Two 68 mm bearings at the nose of a 42,000 rpm spindle need a seat that also cools, oils and drains them. Behind the cover joint, the datum, the bearings and their oil spacer fill 2 to 38 mm with the spacer's groove at 20 mm, a 52 mm shaft collar follows to 50 mm, the housing's face is at 15 mm with a 96 mm bore and eight M5 threads on a 106 mm circle, water enters and leaves that bore at 33 mm, and the motor jacket starts at 49 mm; the housing's services on the 106 mm circle are, clockwise from the top as seen from the front, seal air (11.25°), probe wires (145°), exhaust (180°), coolant (232.5°) and oil-air (315°), and a water passage (258.75°) opens in the same face and must be sealed there. The cover, 118 mm across like the housing's nose, takes coolant on the 106 mm circle, takes air and drains oil on a 77 mm circle, and has eight M4 screws on an 85 mm circle; these and the M5 threads start at 22.5°. Loads are 1.19 kN across, 1.02 kN rearward and 8.1 kN forward on the cover's screws if a holder sticks; yearly need is 300.

Bearing heat should meet the water early, so a groove 7 mm wide and 3.5 mm deep runs round the spigot, over the rear one of the two bearings, between two O-rings. It leaves 10.5 mm of steel to the 68 mm bore, enough for the oil drain on the 77 mm circle, which keeps 1.9 mm to the bore and 3.4 mm to the water.

Seal air, oil-air and exhaust change circles inside the 15 mm flange. Radial holes 8.5 mm behind the front join the two circles, and M5 plugs close them. Another plugged hole at 20 mm brings oil-air to the spacer. A 3.1 mm radial hole takes a temperature probe to 1.5 mm from the first outer ring.

A shoulder at 38 mm takes the rearward load. Behind it a lip with 0.3 mm round the collar keeps oil in the motor room from running back into the bearings.

Eight M5 screws hold the seat, at about 1.0 kN each for the forward load. It is turned from 42CrMo4, drilled, ground on its fits and nickel-plated.

The model, in build123d:

```python
"""Front seat."""

from math import cos, inf, radians, sin, tan
from typing import NamedTuple
from build123d import *

EDGE = 0.4  # chamfer on turned edges
FIT = 0.02


class Step(NamedTuple):
    """One length of a turned face, up to z = to: plain, tapering to d2, or threaded."""
    d: float
    to: float
    edges: tuple = (EDGE, EDGE)
    d2: float = 0
    pitch: float = 0


class Groove(NamedTuple):
    z: float  # its middle
    width: float
    d: float  # its floor


class Turned(NamedTuple):
    start: float
    outside: list
    inside: list
    grooves: list = []
    recesses: list = []  # grooves in the bore
    reliefs: list = []  # shallow ones with ramps, which let O-rings pass a cross hole


class Holes(NamedTuple):
    """Holes along the axis from the face at z, to the rear if depth is positive. kind: drill, flat, bore, ream, sink or gun."""
    name: str
    places: list
    z: float
    depth: float
    d: float
    kind: str = "drill"
    pitch: float = 0  # tapped to depth, and drilled three pitches further


class Cross(NamedTuple):
    """A radial hole from radius outer down to inner, its mouth tapped to thread_depth or countersunk to sink."""
    angle: float
    z: float
    outer: float
    inner: float
    d: float
    thread: float = 0
    thread_depth: float = 0
    sink: float = 0


def evenly(count, first=0):
    return [first + 360 * k / count for k in range(count)]


def ring(radius, *angles):
    return [(radius * cos(radians(a)), radius * sin(radians(a))) for a in angles]


BODY_D = 120
NOSE_D = 118
BORE = 96
RING_L = 10
COVER_L = 10
FRONT_SEAT_L = 15
X_COVER = RING_L
X_FRONT_SEAT = X_COVER + COVER_L
SPIGOT = BORE - FIT
WALL_R, PASSAGE_D = 53, 5.2
SEAL_AIR = 11.25
WATER_IN = 78.75
EXHAUST = 180
COOLANT = 232.5
WATER_OUT = WATER_IN + 180
FRONT_OIL = 315
PROBE = 145  # the wires of the bearing's temperature probe
TO_NOSE = [SEAL_AIR, EXHAUST, COOLANT, FRONT_OIL, PROBE]
INNER_R, JET_FEED_D = 38.5, 3  # drillings beside the front bearings
POCKET_D, SMALL_POCKET_D, POCKET_DEEP = 8, 6, 0.75  # O-rings 6 x 1 and 4 x 1 at the passage joints
SEAL_W, SEAL_DEEP = 2.65, 1.6  # groove for a cord of 2
RAMP = 18
PLUG, PLUG_DRILL, PLUG_L, PLUG_RUN_OUT = 5, 4.2, 4, 3.2  # M5 set screws, set in sealant, close the cross drillings
RING_SCREWS = ring(42.5, *evenly(8, 22.5))  # M4, through the cover
FRONT_SCREWS = ring(WALL_R, *evenly(8, 22.5))  # M5
FRONT_HEAD_DEEP = 5.5


class Bearing(NamedTuple):
    bore: float
    od: float
    width: float
    corner: float
    ball: float
    balls: int
    tight: float  # interference on the shaft, more than the ring grows at top speed


FRONT = Bearing(45, 68, 12, 0.6, 6.35, 22, 0.02)
X_FRONT_PAIR, FRONT_SPACER_L = 22, 12
X_FRONT_OIL = X_FRONT_PAIR + FRONT.width + FRONT_SPACER_L / 2
X_FRONT_SHOULDER = 2 * X_FRONT_OIL - X_FRONT_PAIR


def shaft_seal(z, d):
    return Groove(z, SEAL_W, d - 2 * SEAL_DEEP)


def pockets(z, way, *angles):
    return Holes("O-ring pockets", ring(WALL_R, *angles), z, way * POCKET_DEEP, POCKET_D, "flat")


def passages(z, depth, *angles, kind="drill"):
    return Holes("passages", ring(WALL_R, *angles), z, depth, PASSAGE_D, kind)


def plugged(angle, z, outer, inner, sunk=0.3):
    return Cross(angle, z, outer, inner, PLUG_DRILL, PLUG, sunk + PLUG_L + PLUG_RUN_OUT)


LABYRINTH_GAP = 0.6
X_JACKET, X_SEAT_WATER, SEAT_CROSS = 69, 53, 8.5
PROBE_R, PROBE_L = FRONT.od / 2 + 1.5, 10  # the probe's tip lies over the first outer ring
SEAT_END, SEAT_DRAIN = X_JACKET - 0.5 - X_FRONT_SEAT, 44.3
SEAT_SEALS = [X_SEAT_WATER - X_FRONT_SEAT + side * 7 for side in (-1, 1)]
COLLAR_D, SEAT_LIP_D, SEAT_LIP_END = 52, 60, SEAT_END + 1.5
FRONT_SEAT = Turned(0, [Step(NOSE_D, FRONT_SEAT_L, (EDGE, 0.8)), Step(SPIGOT, SEAT_END, (0, 0.8)), Step(SEAT_LIP_D, SEAT_LIP_END)],
                    [Step(FRONT.od, X_FRONT_SHOULDER - X_FRONT_SEAT), Step(62, 46.5), Step(COLLAR_D + LABYRINTH_GAP, SEAT_LIP_END)],
                    [Groove(X_SEAT_WATER - X_FRONT_SEAT, 7, 89)] + [shaft_seal(z, BORE) for z in SEAT_SEALS])
FRONT_SEAT_HOLES = [Holes("M4 for the cover", RING_SCREWS, 0, 12, 4, pitch=0.7), Holes("screw holes", FRONT_SCREWS, 0, FRONT_SEAT_L, 5.5),
                    Holes("counterbores", FRONT_SCREWS, 0, FRONT_HEAD_DEEP, 9, "flat"), passages(0, FRONT_SEAT_L, COOLANT), pockets(0, 1, COOLANT),
                    Holes("seal air", ring(INNER_R, SEAL_AIR), 0, SEAT_CROSS + 1.5, JET_FEED_D),
                    Holes("oil-air", ring(INNER_R, FRONT_OIL), 0, X_FRONT_OIL - X_FRONT_SEAT + 1.5, JET_FEED_D),
                    Holes("oil drain", ring(INNER_R, EXHAUST), 0, SEAT_END, PASSAGE_D),
                    Holes("small O-ring pockets", ring(INNER_R, SEAL_AIR, FRONT_OIL), 0, POCKET_DEEP, SMALL_POCKET_D, "flat"),
                    passages(FRONT_SEAT_L, -9.5, SEAL_AIR, EXHAUST, FRONT_OIL, PROBE), pockets(FRONT_SEAT_L, -1, *TO_NOSE, WATER_OUT)]
FRONT_SEAT_CROSS = [*[plugged(a, SEAT_CROSS, NOSE_D / 2, INNER_R - 1, 1) for a in (SEAL_AIR, EXHAUST, FRONT_OIL)],
                    plugged(FRONT_OIL, X_FRONT_OIL - X_FRONT_SEAT, BORE / 2, FRONT.od / 2 - 1), Cross(EXHAUST, SEAT_DRAIN, BORE / 2, 30, 3),
                    Cross(PROBE, SEAT_CROSS, NOSE_D / 2, PROBE_R, 3.1), plugged(PROBE, SEAT_CROSS, NOSE_D / 2, PROBE_R + PROBE_L, 1)]
UP = (Align.CENTER, Align.CENTER, Align.MIN)
TURNED_OVER = Rot(180, 0, 0)


def outline(start, steps, side):
    """(radius, z) along a stepped outside (side 1) or bore (side -1), with its proud corners chamfered."""
    points = []
    for before, step, after in zip([None, *steps], steps, [*steps[1:], None]):
        z, r0, r1 = before.to if before else start, step.d / 2, (step.d2 or step.d) / 2
        slope = (r1 - r0) / (step.to - z)
        rise = side * (r0 - (before.d2 or before.d) / 2) if before else inf
        fall = side * (r1 - after.d / 2) if after else inf
        c0, c1 = (max(0, min(edge, height)) for edge, height in zip(step.edges, (rise, fall)))
        points += [(r0 - side * c0, z), (r0 + slope * c0, z + c0), (r1 - slope * c1, step.to - c1), (r1 - side * c1, step.to)]
    return list(dict.fromkeys((round(r, 4), round(z, 4)) for r, z in points))


def ramped(groove):
    """(radius, z) along a relief in a bore, from 1 below its floor on one ramp to the same on the other."""
    return [(groove.d / 2 - below, groove.z + way * (groove.width / 2 + below / tan(radians(RAMP)))) for way, below in ((-1, 1), (-1, 0), (1, 0), (1, 1))]


def half_section(shape):
    with BuildSketch(Plane.XZ) as sketch:
        Polygon(*outline(shape.start, shape.outside, 1), *outline(shape.start, shape.inside, -1)[::-1], align=None)
        for grooves, side in ((shape.grooves, Align.MIN), (shape.recesses, Align.MAX)):
            for groove in grooves:
                with Locations((groove.d / 2, groove.z)):
                    Rectangle(BODY_D, groove.width, align=(side, Align.CENTER), mode=Mode.SUBTRACT)
        for groove in shape.reliefs:
            Polygon(*ramped(groove), align=None, mode=Mode.SUBTRACT)
    return sketch.sketch


def point_length(d, angle=140):
    return d / 2 / tan(radians(angle / 2))


def twist_drill(d, depth, angle=140):
    Cylinder(d / 2, depth, align=UP, mode=Mode.SUBTRACT)
    with Locations((0, 0, depth)):
        Cone(d / 2, 0, point_length(d, angle), align=UP, mode=Mode.SUBTRACT)


def drill(patterns):
    for holes in patterns:
        depth, way = abs(holes.depth), Rot() if holes.depth > 0 else TURNED_OVER
        with Locations(*[Pos(x, y, holes.z) * way for x, y in holes.places]):
            if holes.kind == "sink":
                Cone(holes.d / 2, 0, depth, align=UP, mode=Mode.SUBTRACT)
            elif holes.kind == "drill" and not holes.pitch:
                twist_drill(holes.d, depth)
            else:
                Cylinder(holes.d / 2, depth, align=UP, mode=Mode.SUBTRACT)
            if holes.pitch:
                twist_drill(core(holes.d, holes.pitch), depth + 3 * holes.pitch)


def core(d, pitch):
    """The stock drill for a thread."""
    return round(d - pitch + 0.001, 1)


def radial(angle, radius, z):
    return Rot(0, 0, angle) * Pos(radius, 0, z) * Rot(0, 90, 0)


def cross_drill(holes):
    for hole in holes:
        with Locations(radial(hole.angle, hole.outer, hole.z) * TURNED_OVER):
            twist_drill(hole.d, hole.outer - hole.inner, 118)
            if hole.thread:
                Cylinder(hole.thread / 2, hole.thread_depth, align=UP, mode=Mode.SUBTRACT)
            if hole.sink:
                Cone(hole.sink / 2, 0, hole.sink / 2, align=UP, mode=Mode.SUBTRACT)


def flats(across, low, high):
    with Locations((0, 0, low)), PolarLocations(across, 2, 90):
        Box(across, 2 * across, high - low, align=UP, mode=Mode.SUBTRACT)


shape = FRONT_SEAT
holes = FRONT_SEAT_HOLES
cross = FRONT_SEAT_CROSS
spanner = None

with BuildPart() as piece:
    revolve(half_section(shape), Axis.Z)
    drill(holes)
    cross_drill(cross)
    if spanner:
        flats(*spanner)

result = piece.part
```
